- Holds a 5 mm round glass-fibre wick in an oil lamp, keeps the height set by hand, and closes the tank's filler. Datum: the filler's top face, up positive.
- The filler has an M16 x 1.5 female thread from -6.5 to -3, then a smooth 17 mm bore up to -0.6 that opens to 17.7 at the top. Its floor is at -8.5.
- A 13 x 2 O-ring must seal in that smooth bore and stay on the holder.
- An air plate surrounds the holder, from +4.9 to +5.5, with a 29 mm opening. Air must pass between them.
- The tank must breathe through the holder, to a place below that plate and away from the flame.
- The wick should leave the holder 10 to 15 mm above the datum.
- Turned by bare, oily fingers against about 0.2 N·m.
- Flame heat above, lamp oil below. One per lamp, 20,000 a year.

Friction is the simplest way to hold the wick: a 4.5 mm bore grips the 5 mm cord. The cone above carries it to +12, inside the range asked for.

The grip has to be large for oily fingers, yet pass the air plate. A 27 mm flange, 6 mm deep and knurled on its lower part, leaves 1 mm all round in the 29 mm opening.

Behind the thread a 13.7 mm relief doubles as the O-ring's groove, so the ring is stretched in and comes out with the holder. The stem ends at -8, 0.5 mm clear of the filler's floor.

Inside, an 11 mm hollow leads air up to a 1 mm breather through the flange at +2.5, below the plate. Its outer 5 mm are widened to 2 mm, so only 3 mm are drilled fine.

It is turned from 304 stainless bar, which bears flame and oil; the breather is drilled afterwards. A shallow ring groove surrounds the cone.

CAD program (CadQuery, mm):

```python
"""Wick holder. The brief's datum, the filler's top face, is at z = 44 here."""

from math import radians, tan
import cadquery as cq

HOLDER_THREAD = 16
FLANGE_D, FLANGE_TOP = 27, 50
FLANGE_Z = 44
CONE_D, CONE_TOP_D, CONE_TOP, SINK_D = 14.5, 10.5, 56, 8.5
GUTTER_D, GUTTER_TOOL, GUTTER_DEEP = 17, 2.5, 0.6  # ring groove round the cone
STEM_Z, RELIEF_D, RELIEF_Z = 36, 13.7, 41
HOLLOW_D, HOLLOW_TOP = 11, 48
BREATHER_D, BREATHER_Z = 1, 46.5  # opens under the air plate, away from the flame; the lamp must stay upright
BREATHER_MOUTH, BREATHER_STEP = 2, 5  # its wider outer part
WICK_BORE = 4.5
EDGE = 0.3  # broken edges


def turned(*corners):
    """Turned piece, from (diameter, height) corners."""
    return (
        cq.Workplane("XZ")
        .polyline([(d / 2, z) for d, z in corners])
        .close()
        .revolve(360, (0, 0, 0), (0, 1, 0))
    )


breather_place = cq.Workplane("ZX", origin=(0, FLANGE_D / 2, BREATHER_Z))

lead = (HOLDER_THREAD - RELIEF_D) / 2
holder = turned(
    (HOLLOW_D, STEM_Z), (RELIEF_D, STEM_Z), (HOLDER_THREAD, STEM_Z + lead), (HOLDER_THREAD, RELIEF_Z),
    (RELIEF_D, RELIEF_Z), (RELIEF_D, FLANGE_Z), (FLANGE_D, FLANGE_Z), (FLANGE_D, FLANGE_TOP),
    (CONE_D, FLANGE_TOP), (CONE_TOP_D, CONE_TOP), (SINK_D, CONE_TOP), (WICK_BORE, CONE_TOP - (SINK_D - WICK_BORE) / 2),
    (WICK_BORE, HOLLOW_TOP + (HOLLOW_D - WICK_BORE) / 2 / tan(radians(59))), (HOLLOW_D, HOLLOW_TOP),
)
holder = (
    holder.edges("%CIRCLE")
    .filter(lambda e: round(2 * e.radius(), 1) in (FLANGE_D, CONE_TOP_D))
    .chamfer(EDGE)
)

gutter = (
    cq.Workplane("XZ")
    .moveTo(GUTTER_D / 2, FLANGE_TOP - GUTTER_DEEP + GUTTER_TOOL / 2)
    .circle(GUTTER_TOOL / 2)
    .revolve(360, (0, 0, 0), (0, 1, 0))
)
holder = holder.cut(gutter)

holder = (
    holder.copyWorkplane(breather_place)
    .pushPoints([(0, 0)])
    .cboreHole(BREATHER_D, BREATHER_MOUTH, BREATHER_STEP, FLANGE_D / 2)
)

result = holder
```
